A handle loop of 26 mm tube racks when it is pulled sideways, and this part has to tie its two sides together at the shoulder. The tubes rise 220 mm apart, turn outward through 65° on a 65 mm radius, then spread over 258 mm to a hand bar whose corners are 215 mm to one side of the middle and 290 mm to the other. Below the corner of the turn, 141 mm of each tube stand free above the legs, and gloved hands need at least 100 mm free behind the bar. Hand force is 300 N, outdoors. Each clamp has one of this hand: 150 a year.

A sheet welded between the tubes works as a shear panel: where it is welded in, the tubes can't lean sideways without stretching it. The 65 mm of bare tube below it and the arms beyond it can still bend. 2 mm S235 is enough for a hand force and adds little mass.

The sheet starts 76 mm below the corner, 194 mm wide, exactly the gap between the tubes. It turns with them on a 60 mm inner radius. Through the turn it stays 194 mm wide while the tubes already spread, so openings of up to 17 mm on one side and 28 mm on the other are left there, and the welds are interrupted. Beyond the turn its edges flare unequally, because the tubes spread further on one side, so that both edges can be welded.

It ends 125 mm out. The bar's near side is at 245 mm, which leaves 120 mm for gloved hands. Two 6 mm holes sit near the lower edge. Outline and holes are laser-cut flat, then the sheet is rolled to its single bend.

The part in CadQuery (millimetres):

```python
"""Far handle web. Ties the two tubes of the loop together at its shoulder.

Origin midway between the legs, 461 mm down their slope from the corner of the turn; y points out toward the hand bar, z up.
"""

import math
import cadquery as cq

HANDLE_X = 110
HANDLE_LEAN = 14
WEB_UP = 385
LOOP_UP = 461
LOOP_D = 26
LOOP_RISE = 11
LOOP_REACH = 258
LOOP_LAYING, LOOP_BEDDING = 290, 215
WEB_T, WEB_BEND, WEB_REACH, WEB_HOLE, WEB_HOLE_X, WEB_HOLE_UP = 2, 60, 125, 6, 82, 14
PAIR = (1, -1)


def sin(degrees):
    return math.sin(math.radians(degrees))


def cos(degrees):
    return math.cos(math.radians(degrees))


def on_leg(x, up, out=0):
    """A point so far up the leg, and so far out along the loop."""
    return x, up * sin(HANDLE_LEAN) + out * cos(LOOP_RISE), up * cos(HANDLE_LEAN) + out * sin(LOOP_RISE)


half, start = HANDLE_X - LOOP_D / 2, 44
leg_normal = (0, -cos(HANDLE_LEAN), sin(HANDLE_LEAN))
loop_normal = (0, -sin(LOOP_RISE), cos(LOOP_RISE))
# from the corner of the fold to either end of its bend
setback = WEB_BEND * math.tan(math.radians(90 - HANDLE_LEAN - LOOP_RISE) / 2)


def skin(height):
    """The ends of the leg flange, then of the loop flange, at that height in the sheet."""
    places = [
        (on_leg(0, WEB_UP), leg_normal),
        (on_leg(0, LOOP_UP - setback), leg_normal),
        (on_leg(0, LOOP_UP, setback), loop_normal),
        (on_leg(0, LOOP_UP, start), loop_normal),
    ]
    return [(p[1] + height * n[1], p[2] + height * n[2]) for p, n in places]


near, far = skin(0), skin(WEB_T)
fold = (
    cq.Workplane("YZ")
    .moveTo(*near[0])
    .lineTo(*near[1])
    .tangentArcPoint(near[2], relative=False)
    .lineTo(*near[3])
    .lineTo(*far[3])
    .lineTo(*far[2])
    .tangentArcPoint(far[1], relative=False)
    .lineTo(*far[0])
    .close()
    .extrude(half, both=True)
)


def edge(corner, side):
    flare = (corner - HANDLE_X) / LOOP_REACH
    return [(side * half, start)] + [(side * (HANDLE_X + out * flare - LOOP_D / 2 * math.hypot(1, flare)), out) for out in (start + 8, WEB_REACH)]


shoulder = cq.Plane(origin=on_leg(0, LOOP_UP), xDir=(1, 0, 0), normal=loop_normal)
plate = (
    cq.Workplane(shoulder)
    .polyline(edge(LOOP_BEDDING, 1) + edge(LOOP_LAYING, -1)[::-1])
    .close()
    .extrude(WEB_T)
)

holes = (
    cq.Workplane(cq.Plane(origin=on_leg(0, WEB_UP + WEB_HOLE_UP), xDir=(1, 0, 0), normal=leg_normal))
    .pushPoints([(s * WEB_HOLE_X, 0) for s in PAIR])
    .circle(WEB_HOLE / 2)
    .extrude(1.5 * WEB_T, both=True)
)

result = fold.union(plate).cut(holes)
```
